A radio hangs beside a plastic equipment case, on whose lid a camera stands. Design its bracket. Datum: the camera's axis at the lid's top face.

- Camera foot: 114 mm diameter, four M6 bolts on a 96 mm circle at 45°. The bracket is clamped between foot and lid.
- Radio: 100 wide, 84 high, 30 deep, 0.6 kg with two rod antennas on top. M4 threads in its back, 66 mm ahead of and 10 mm behind the axis, 28 and 56 mm below datum.
- Case side: its rim stands out to 163 mm from the axis; carrying-handle brackets start 70 mm below datum.
- Latches leave free from 125 mm ahead to 69 mm behind the axis.
- The lid's flat top ends about 126 mm from the axis.
- Bumps of 5 g, rain.
- 20 a year.

Using the camera's bolts saves extra holes in a sealed lid. The bracket is therefore one 3 mm sheet of 5052 aluminium, laser cut, bent once and powder coated.

The flat part lies under the whole foot and runs out sideways. The flange turns down with its outer face 170 mm from the axis. Its inner face is 4 mm from the case's rim, enough for the 2.2 mm heads of the radio's screws. It reaches 66 mm down, past the lower holes and short of the handle brackets.

The sheet is 144 mm wide, from 80 mm ahead of the axis to 64 mm behind, so it backs both radio and foot and passes between the latches.

At 5 g the radio pulls with 30 N, 59 mm beyond the lid's flat top: 1.77 N m / 216 mm³ = 8.2 MPa.

The part in build123d (millimetres):

```python
"""Radio bracket."""

import math
from build123d import *

def grid(xs, ys):
    return [(x, y) for y in ys for x in xs]


def both(size, middle=0):
    return (middle - size, middle + size)


def polar(radius, angle):
    return (radius * math.cos(math.radians(angle)), radius * math.sin(math.radians(angle)))


def ring(diameter, count, start=0):
    return [polar(diameter / 2, start + k * 360 / count) for k in range(count)]


CLEAR = {2.5: 2.9, 3: 3.4, 4: 4.5, 5: 5.5, 6: 6.6, 8: 9, 10: 11}
THIN = 2
SHEET = 3
PLATE = 4
HEAVY = 5
BEND_R, CORNER_R = {THIN: 2, SHEET: 4, PLATE: 5, HEAVY: 8}, 5
DECK_TOP = 492
PLATE_TOP = DECK_TOP + SHEET
CASE = (304, 390, 165)
CASE_Y = -210
DAMPER_H = 6
CASE_Z = PLATE_TOP + DAMPER_H
CASE_TOP = CASE_Z + CASE[2]
RADIO_Z = 638
RADIO_HOLES = grid(both(38), (-28, 0))
BRACKET_X, BRACKET_YS, BRACKET_DROP = -170, (-262, -118), 66
CAMERA_Y = -182
BASE_D = 129
CAMERA_BOLTS = ring(96, 4, 45)


def shifted(spots, by):
    return [(x + by[0], y + by[1]) for x, y in spots]


def level(z):
    return Plane.XY.offset(z)


def discs(plane, spots, d):
    with BuildSketch(plane) as sketch:
        with Locations(*spots):
            Circle(d / 2)
    return sketch.sketch


def strip(points, t, r, plane):
    """The section of a bent sheet about its middle line, with the inner radius r at each bend."""
    line = [Vector(*p) for p in points]
    ways = [(b - a).normalized() for a, b in zip(line, line[1:])]
    mitres = [Vector(-(a + b).Y, (a + b).X) / (1 + a.dot(b)) * t / 2 for a, b in zip([ways[0], *ways], [*ways, ways[-1]])]
    with BuildSketch(plane) as sketch:
        Polygon(*[p + m for p, m in zip(line, mitres)], *[p - m for p, m in zip(line, mitres)][::-1], align=None)
        for p, m, a, b in zip(line[1:], mitres[1:], ways, ways[1:]):
            inward = m if a.cross(b).Z > 0 else -m
            fillet(sketch.vertices().sort_by_distance(p - inward)[0], r + t)
            fillet(sketch.vertices().sort_by_distance(p + inward)[0], r)
    return sketch.sketch


def round_corners(part, t, r=CORNER_R):
    """The free corners of a bent sheet."""
    fillet(part.edges().filter_by(GeomType.LINE).filter_by(lambda edge: abs(edge.length - t) < 1e-3), r)


def holes(plane, spots, d, depth):
    extrude(discs(plane, spots, d), -depth, dir=plane.z_dir, mode=Mode.SUBTRACT)


middle = SHEET / 2
with BuildPart() as part:
    extrude(strip([(BASE_D / 2, middle), (BRACKET_X + middle, middle), (BRACKET_X + middle, -BRACKET_DROP)], SHEET, BEND_R[SHEET], Plane.XZ.offset(CAMERA_Y - BRACKET_YS[1])),
            BRACKET_YS[1] - BRACKET_YS[0], dir=(0, -1, 0))
    round_corners(part, SHEET)
    holes(level(SHEET), CAMERA_BOLTS, CLEAR[6], SHEET)
    holes(Plane.YZ.offset(BRACKET_X + SHEET), shifted(RADIO_HOLES, (CASE_Y - CAMERA_Y, RADIO_Z - CASE_TOP)), CLEAR[4], SHEET)

result = part.part
```
